Needed: 800 a year of the rim for a planter gauge wheel with a hollow rubber tyre.

Measure inboard from the hub's seating plane.
- Hub: 86 mm flange on the outboard side, three M6 screws on a 35 mm radius.
- The hub's 40 mm bearing sits against this plane, and the rim must keep its outer ring in. An axle nose 25 mm across at its end comes through from inboard.
- Tyre: inside radius 178 mm, to about 50 mm inboard. Its bead rests 15 mm inboard.
- A flat 3 mm clamping disc, with a 70 mm inside radius, holds the bead. Its outer face lies on the hub plane; eight M6 screws on a 137 mm radius.
- Load: 900 N at 30 mm inboard, at times 1800 N, and about 110 N sideways at 203 mm radius, reversing every turn.

It works in wet soil and stones.

The rim is a round dish with steps for hub, clamping disc and bead. At 800 a year spinning suits it, since it needs only a former. The profile opens one way only and its corners have a 6 mm radius on the inner face, so the sheet follows the former and comes off it.

The centre stands 3 mm proud of the clamping disc's seat, which brings disc and hub onto one plane. The bead seat lies a further 12 mm in, and the outer wall has a 178 mm radius. The centre hole is 36 mm: it passes the axle nose but overlaps the 40 mm bearing by 2 mm all round, so the bearing needs no clip.

Wheel load and side force bend the centre with 900 × 0.030 + 110 × 0.203 = 49 N m on every turn. Hence 3 mm S355 and not soft drawing steel. Stress round the hub screws is estimated at 173 MPa, close enough to the fatigue limit to need a test. At 1800 N the moment is 1800 × 0.030 + 110 × 0.203 = 76 N m and the stress about 270 MPa: under the 355 MPa yield, but over the fatigue limit, so the test must include turns at that load. Powder coat keeps rust off.

CAD program (CadQuery, mm):

```python
"""Wheel rim. z runs outboard along the axle; the hub's seating plane is at z = 60."""

import cadquery as cq

WHEEL_W = 60
SIDE_DISC_T = 3
CENTRE_R = 70
RIM_T = 3
RIM_R = 178
RIM_BORE = 36
BEAD_T = 12
RIM_BEND = 6
RIM_EDGE = 9.5
RIM_SCREWS, RIM_SCREW_R, HUB_SCREWS, HUB_SCREW_R, CLEAR_6 = 8, 137, 3, 35, 6.6
RIM_FACE = WHEEL_W - SIDE_DISC_T
BEAD_SEAT = RIM_FACE - BEAD_T


def rim_line(offset=0):
    """The rim's inside, from the centre to the lip, as (radius, height), moved outwards by offset.

    Between the two ends, each bend gives three points: its start, middle and end.
    """
    t = RIM_T
    corners = [cq.Vector(*p) for p in (
        (RIM_BORE / 2, WHEEL_W - t), (CENTRE_R - 7, WHEEL_W - t), (CENTRE_R - 1.5, RIM_FACE - t), (146, RIM_FACE - t), (153, BEAD_SEAT - t),
        (RIM_R - t - 1, BEAD_SEAT - t), (RIM_R - t, RIM_EDGE))]
    normals = [cq.Vector(a.y - b.y, b.x - a.x).normalized() for a, b in zip(corners, corners[1:])]

    points = [corners[0] + normals[0] * offset]
    for corner, n1, n2 in zip(corners[1:-1], normals, normals[1:]):
        bend = RIM_BEND if n1.cross(n2).z > 0 else -RIM_BEND  # positive bends outwards
        centre = corner + (n1 + n2) * (bend / (1 + n1.dot(n2)))
        points += [centre + n * (offset - bend) for n in (n1, (n1 + n2).normalized(), n2)]
    points.append(corners[-1] + normals[-1] * offset)
    return [(p.x, p.y) for p in points]


def trace(profile, points):
    """Draw the lines and bends of a rim line, from its first point to its last."""
    for start, middle, end in zip(points[1:-1:3], points[2:-1:3], points[3:-1:3]):
        profile = profile.lineTo(*start).threePointArc(middle, end)
    return profile.lineTo(*points[-1])


inside = rim_line()
outside = rim_line(RIM_T)

profile = trace(cq.Workplane("XZ").moveTo(*inside[0]), inside)
profile = trace(profile.lineTo(*outside[-1]), outside[::-1])
rim = profile.close().revolve(360, (0, 0, 0), (0, 1, 0))

for radius, count in ((RIM_SCREW_R, RIM_SCREWS), (HUB_SCREW_R, HUB_SCREWS)):
    holes = cq.Workplane("XY").polarArray(radius, 0, 360, count).circle(CLEAR_6 / 2).extrude(WHEEL_W + 1)
    rim = rim.cut(holes)

result = rim
```
